To read code marks on the floor, a robot has a camera looking down through a 110 mm round hole in its floor plate. This part holds the camera centred over the hole, with its front face 68 mm above the plate's top and 103 mm above the floor. The camera is 44 mm square and weighs 130 g. Its front has four M3 threads on a 34 mm square and a lens 26 mm across that stands out 18 mm. The view down through the hole must stay open. The robot shakes on floor joints, and the picture should not move by more than a tenth of a millimetre. 800 a year.

The camera has to hang over a hole, so the bracket stands beside it and reaches across. One strip of 4 mm S235, 60 wide, is laser-cut, bent twice and zinc plated.

The upright is 62 mm from the hole's centre, 7 mm outside its edge. The foot turns away from the hole and takes two M5 screws. The arm is 88 long, and the camera stands on it with the lens pointing down through a 27 mm hole, held by four M3 screws from below.

Arm and upright together give about 0.005 mm per newton, so the camera's 1.3 N bends them by less than 0.01 mm. What moves the picture is the tilt: under the camera and the arm's own 150 g it is about 0.0002 rad per g, or 0.02 mm on the floor 103 mm below. A jolt of 4 g moves the picture by 0.08 mm, which is within the limit. The bends have a 4 mm inside radius, equal to the sheet's thickness.

The part in CadQuery (millimetres):

```python
"""Camera bracket."""

import cadquery as cq


def corners(long, wide, x=0, y=0):
    """The four points of a rectangular screw pattern."""
    return [(x + i * long / 2, y + j * wide / 2) for i in (1, -1) for j in (1, -1)]


CLEAR = {3: 3.4, 4: 4.5, 5: 5.5, 6: 6.6, 8: 9, 10: 11}  # ISO 273, medium
SHEET_T, SHEET_R, SHEET_CORNER = 4, 4, 5  # bent brackets
CAMERA_LENS = 26
CAMERA_SCREWS = corners(34, 34)
CAMERA_BRACKET = dict(width=60, foot=32, high=68, arm=88)
CAMERA_BRACKET_X, CAMERA_FEET = -62, [(-20, 18), (-20, -18)]


def bracket(feet, holes, hole_d, width, foot, high, arm):
    """Bent sheet: the upright's back is x = 0, the foot runs toward -x, an arm toward +x from the top."""
    bend = SHEET_R + SHEET_T
    sheet = (
        cq.Workplane("XZ")
        .moveTo(-foot, 0)
        .lineTo(-bend, 0)
        .tangentArcPoint((0, bend), relative=False)
        .lineTo(0, high - bend)
        .tangentArcPoint((SHEET_R, high - SHEET_T), relative=False)
        .lineTo(arm, high - SHEET_T)
        .lineTo(arm, high)
        .lineTo(SHEET_R, high)
        .tangentArcPoint((-SHEET_T, high - bend), relative=False)
        .lineTo(-SHEET_T, bend)
        .tangentArcPoint((-bend, SHEET_T), relative=False)
        .lineTo(-foot, SHEET_T)
        .close()
        .extrude(width / 2, both=True)
        .edges("|Z and (<X or >X)")
        .fillet(SHEET_CORNER)
    )
    return (
        sheet.copyWorkplane(cq.Workplane("XY", origin=(0, 0, SHEET_T)))
        .pushPoints(feet)
        .hole(CLEAR[5], SHEET_T)
        .copyWorkplane(cq.Workplane("XY", origin=(0, 0, high)))
        .pushPoints(holes)
        .hole(hole_d, SHEET_T)
    )


result = (
    bracket(CAMERA_FEET, [(x - CAMERA_BRACKET_X, y) for x, y in CAMERA_SCREWS], CLEAR[3], **CAMERA_BRACKET)
    .copyWorkplane(cq.Workplane("XY", origin=(-CAMERA_BRACKET_X, 0, CAMERA_BRACKET["high"])))
    .pushPoints([(0, 0)])
    .hole(CAMERA_LENS + 1, SHEET_T)
)
```
